- Guards the cables that pass through a robot's hollow roll joint from the shaft that spins round them.
- Datum: the outer face of the rear lid, on the roll axis; distances run forward.
- Lid: 5 mm thick, with a 33.6 mm hole and three M4 threads on a 46 mm circle, one of them straight above the axis.
- Spinning shaft: bore 34 mm, from 12 to 148 mm, up to 2,500 rpm. Ahead of it the reducer's bore is 36 mm.
- Forearm: a 33.6 mm hole from 213 to 227 mm, turning 190° each way.
- Inside run one 16 mm welding cable and four 4.5 mm motor leads. The two kinds must not rub on each other.
- 300 a year.

Two passages, one inside the other and over 220 mm long, would need long thin cores in a mould. At 300 a year I sinter the sleeve from PA12 powder, which costs no tool and is kind to cable jackets.

A flange, 56 mm across and 5 thick, is screwed to the lid, so the sleeve stands still. It reaches 223 mm forward and ends 10 mm inside the forearm's hole, with 0.3 mm clearance a side. Its outside is 33 mm at both seats. From 9 to 151 mm it is relieved to 32, which leaves 1 mm a side to the spinning shaft and runs past both its ends.

The bore is 30 mm. In it a tube of 18 inside and 20 outside holds the welding cable. Three ribs, 1.2 mm thick, carry the tube at its sides and below. The upper half stays open for the four leads, in a gap of 5 mm.

At the front mouth the leads wind as the forearm turns, and square edges would chafe them there. So the bore's edge has a radius of 0.8 mm, nearly all of the 0.9 mm face that the outer chamfer leaves, and the ribs' ends have one of 0.5 mm.

CAD program (build123d, mm):

```python
"""J4 sleeve. Lines the spinning bore of J4, the roll joint, from the lid's outer face at z = 0 to its seat in the forearm. Forward is -z, and up is +y"""

import math
from collections import namedtuple
from build123d import *

Z = Vector(0, 0, 1)
LEAD = 0.6
PITCH = {3: 0.5, 4: 0.7, 5: 0.8, 6: 1, 8: 1.25, 10: 1.5, 24: 1.5}
TAP_DRILL = {3: 2.5, 4: 3.3, 5: 4.2, 6: 5, 8: 6.8, 10: 8.5, 24: 22.5}
CLEAR = {3: 3.4, 4: 4.5, 5: 5.5, 6: 6.6, 8: 9, 10: 11}
GROOVE_W = 2.7
LID_T = 5
J4_IN = 39.5
BARREL_REAR = -20
J4_SEAT = -203
SLEEVE_OD = 33
SLEEVE_ID = 30
SLEEVE_PCD = 46
SLEEVE_TUBE, SLEEVE_RIB = (18, 20), 1.2  # the inner tube that parts the torch cable from the wrist motors' leads
SLEEVE_WAIST, SLEEVE_RUN_OUT = 32, 3  # it is relieved inside the spinning shaft, and so far past each of its ends
J4_SHAFT_END = -27
SLEEVE_FLANGE = 5
SLEEVE_END = -238


def polar(radius, angle, centre=(0, 0)):
    return centre[0] + radius * math.cos(math.radians(angle)), centre[1] + radius * math.sin(math.radians(angle))


def circle_of(pcd, count, start=0, centre=(0, 0)):
    return [polar(pcd / 2, start + k * 360 / count, centre) for k in range(count)]


def rectangle(u0, v0, u1, v1, r=0):
    return [(u0, v0, r), (u1, v0, r), (u1, v1, r), (u0, v1, r)]


def turns_of(corners):
    """Each corner (u, v, radius) of an outline that runs anticlockwise, with its way in, way out and turn."""
    for k, (u, v, r) in enumerate(corners):
        here, before, after = Vector(u, v), Vector(*corners[k - 1][:2]), Vector(*corners[(k + 1) % len(corners)][:2])
        way_in, way_out = (here - before).normalized(), (after - here).normalized()
        yield here, r, way_in, way_out, math.atan2(way_in.cross(way_out).Z, way_in.dot(way_out))


def outline(corners):
    """A face of straight lines and tangent arcs."""
    bends = []
    for here, r, a, b, turn in turns_of(corners):
        reach = r * math.tan(abs(turn) / 2)
        bends.append((here - a * reach, here + (b - a).normalized() * (r / math.cos(turn / 2) - r), here + b * reach, r, a))
    edges = []
    for k, (start, middle, end, r, way) in enumerate(bends):
        last = bends[k - 1][2]
        if (start - last).dot(way) > 0.15 or not r:
            edges.append(Edge.make_line(last, start))
            last = start
        if r:
            edges.append(Edge.make_three_point_arc(last, middle, end))
    return Face(Wire(edges))


def turned(profile, at=(0, 0, 0), along=Z):
    """A profile of (radius, length) or (radius, length, fillet), revolved about a line."""
    face = outline([(*p, 0)[:3] for p in profile])
    return Plane(at, z_dir=along) * Solid.revolve(Plane.XZ * face, 360, Axis.Z)


def on_z(z, points):
    return [Vector(x, y, z) for x, y in points]


Cut = namedtuple("Cut", "kind points along d depth")


def cutter(cut):
    r, depth = cut.d / 2, cut.depth
    if cut.kind == "face":
        return turned([(0, -depth), (r, -depth), (r, 0), (0, 0)])
    if cut.kind == "seat":
        return turned([(0, -0.5), (r + LEAD, -0.5), (r + LEAD, 0), (r, LEAD), (r, depth), (0, depth)])
    if cut.kind == "sink":
        return turned([(0, -0.5), (1.12 * cut.d, -0.5), (1.12 * cut.d, 0), (CLEAR[cut.d] / 2, 1.12 * cut.d - CLEAR[cut.d] / 2), (CLEAR[cut.d] / 2, depth), (0, depth)])
    if cut.kind == "groove":
        return turned(rectangle(r - GROOVE_W / 2, -0.5, r + GROOVE_W / 2, depth))
    if cut.kind == "blind":
        return turned([(0, -0.5), (r, -0.5), (r, depth), (0, depth + 0.6 * r)])
    if cut.kind == "tap":
        core, end = TAP_DRILL[cut.d] / 2, depth + 2 * PITCH[cut.d]
        return turned([(0, -0.5), (r, -0.5), (r, depth), (core, depth), (core, end), (0, end + 0.36 * core)])
    return turned([(0, -0.5), (r, -0.5), (r, depth), (0, depth)])


def machine(cuts):
    """Takes round features out of the part that is being built."""
    for kinds in (("face",), ("room",), ("seat", "groove"), ("blind",), ("drill", "counterbore", "ream", "tap", "tap through", "plug", "sink")):
        tools = [Plane(p, z_dir=cut.along) * cutter(cut) for cut in cuts.values() if cut.kind in kinds for p in cut.points]
        if tools:
            add(tools, mode=Mode.SUBTRACT)


SLEEVE_SCREWS = circle_of(SLEEVE_PCD, 3, 90)
J4_SHAFT_AT = J4_SEAT + J4_IN

end, r_in, r_out = SLEEVE_END - BARREL_REAR - LID_T, SLEEVE_ID / 2, SLEEVE_OD / 2
front, rear = (x - BARREL_REAR - LID_T for x in (J4_SHAFT_AT - SLEEVE_RUN_OUT, J4_SHAFT_END + SLEEVE_RUN_OUT))
with BuildPart() as sleeve:
    add(turned([(r_in, end, 0.8), (r_out - LEAD, end), (r_out, end + 2), (r_out, 0), (SLEEVE_PCD / 2 + 5, 0), (SLEEVE_PCD / 2 + 5, SLEEVE_FLANGE, 1), (r_in, SLEEVE_FLANGE, 3)]))  # the leads wind over its front edge
    add(turned(rectangle(SLEEVE_WAIST / 2, front, SLEEVE_OD, rear, 1.5)), mode=Mode.SUBTRACT)
    add(turned([(SLEEVE_TUBE[0] / 2, end, 0.4), (SLEEVE_TUBE[1] / 2, end, 0.4), (SLEEVE_TUBE[1] / 2, 0, 0.4), (SLEEVE_TUBE[0] / 2, 0, 0.4)]))
    # ribs carry the inner tube, and keep the leads on top; their ends are rounded, so as not to chafe the leads
    rib = Plane.YZ.offset(SLEEVE_TUBE[1] / 2 - 0.3) * outline(rectangle(-SLEEVE_RIB / 2, end + 3, SLEEVE_RIB / 2, -3, 0.5))
    rib = Solid.extrude(rib, Vector((SLEEVE_ID - SLEEVE_TUBE[1]) / 2 + 0.6, 0, 0))
    add([Rot(0, 0, angle) * rib for angle in (180, 270, 0)])
    machine({"screws": Cut("drill", on_z(SLEEVE_FLANGE, SLEEVE_SCREWS), -Z, CLEAR[4], SLEEVE_FLANGE + 1)})

result = sleeve.part
```
